- Holds the root of a replaceable rubber finger on a food gripper. Datum: the finger's root, Z up; X is the bending direction.
- Finger neck: an oval of two half circles 2.8 mm apart in Y. Its radius is 7 mm at Z 0.3, narrows at 15° to 5.8 mm, and stays so up to Z 7. Above comes a soft collar, 6.8 mm in radius and 4 mm high.
- The finger goes in wet, from below, without glue.
- Air head above: flat underside 18 × 29 mm, with an oval plug of 6.95 mm radii, 2.8 mm long, that must press the collar by 0.3 mm. Below the plug an oval nozzle, 10 mm long, narrows at 3° from 4.54 to 4.02 mm radius; it enters the finger's mouth, an oval of 4 mm radii. Four M2 screws at X ±5.5, Y ±8.5 reach 4.8 mm down.
- At 1 bar the air pushes the finger out with 14 N; goods add 3 N.
- Stay within the air head's outline.
- 1,200 a year.

Everything inside follows the rubber. A ledge at Z 7 carries the collar, and the neck is 0.3 mm shorter, so the collar pulls the cone snugly into its funnel. The nozzle squeezes the neck's 1.8 mm wall against the throat, by 0.35 mm at the ledge: that seals the air, and backs the collar so that it cannot roll off the ledge when wet. The funnel opens at 15° from 5.8 to 7 mm radius; it compresses the collar gradually on the way in and then supports the finger's thick root.

Above the ledge, the pocket is 6.5 mm deep: 2.8 mm of plug and 3.7 mm for a 4 mm collar, which gives the 0.3 mm squeeze with metal on metal. Total height is 13.5 mm.

The 7 mm radii leave 1 mm of wall in X at 16 mm long. In Y it is 22 mm, where the corners hold the four M2 threads, 6 mm deep in 7.5 mm holes. The 17 N pushing out is little for them.

A wall that thin must be stiff, so it is 6061-T6, milled from bar in two set-ups. Edges that the rubber passes are broken by 0.3 mm. It is anodised black with the threads plugged.

CAD program (CadQuery, mm):

```python
"""Finger housing."""

import math
import cadquery as cq

EDGE = 0.3  # usual edge break and lead-in
PITCH = {2: 0.4, 3: 0.5, 4: 0.7, 5: 0.8}  # coarse pitches by thread
DRILL_POINT = 140  # included angle of the drills
HOUSING_L = 16
HOUSING_W = 22
HOUSING_H = 13.5
HOUSING_R = 4
OVAL = 2.8
POCKET_R = 7
POCKET_DEPTH = 6.5  # down to the ledge
THROAT_R = 5.8  # at the ledge
FUNNEL_R = 7  # the throat opens downward: it takes the finger's collar in, and then beds its thick root
FUNNEL_ANGLE = 15
HOUSING_THREAD = 2
HOUSING_SCREWS = [(sx * 5.5, sy * 8.5) for sx, sy in ((1, 1), (-1, 1), (-1, -1), (1, -1))]
HOUSING_THREAD_L = 6
HOUSING_DRILL_L = 7.5
LEDGE_Z = HOUSING_H - POCKET_DEPTH
FUNNEL_H = (FUNNEL_R - THROAT_R) / math.tan(math.radians(FUNNEL_ANGLE))


def tan(degrees):
    return math.tan(math.radians(degrees))


def tap_drill(thread):
    return round(thread - PITCH[thread], 2)


def point_length(d):
    return d / 2 / tan(DRILL_POINT / 2)


def turned(profile):
    """A solid of revolution about z from (radius, z) corners."""
    return cq.Workplane("XZ").polyline(profile).close().revolve(360, (0, 0), (0, 1))


def blind_hole(d, length, core, drilled):
    """A hole down from z = 0: d across for its length, then the drill's diameter and point."""
    step = [(d / 2, -length), (core / 2, -length)] if core < d else []
    return turned([(0, 0), (d / 2, 0), *step, (core / 2, -drilled), (0, -drilled - point_length(core))])


def tapped_hole(thread, length, drilled):
    return blind_hole(thread, length, tap_drill(thread), drilled)


def oval(radius, z=0):
    return cq.Workplane("XY", origin=(0, 0, z)).slot2D(OVAL + 2 * radius, 2 * radius, 90)


housing = (
    cq.Workplane("XY")
    .box(HOUSING_L, HOUSING_W, HOUSING_H, centered=(True, True, False))
    .edges("|Z")
    .fillet(HOUSING_R)
    .cut(oval(POCKET_R, LEDGE_Z).extrude(POCKET_DEPTH))
    .cut(oval(THROAT_R).extrude(LEDGE_Z))
    .cut(oval(FUNNEL_R).extrude(FUNNEL_H, taper=FUNNEL_ANGLE))
)

bottom, ledge, top = sorted(housing.faces("|Z").vals(), key=lambda f: f.Center().z)
housing = housing.newObject(
    bottom.Edges() + ledge.innerWires()[0].Edges() + top.innerWires()[0].Edges()
).chamfer(EDGE)

screw_hole = tapped_hole(HOUSING_THREAD, HOUSING_THREAD_L, HOUSING_DRILL_L)
for x, y in HOUSING_SCREWS:
    housing = housing.cut(screw_hole.translate((x, y, HOUSING_H)))

result = housing
```
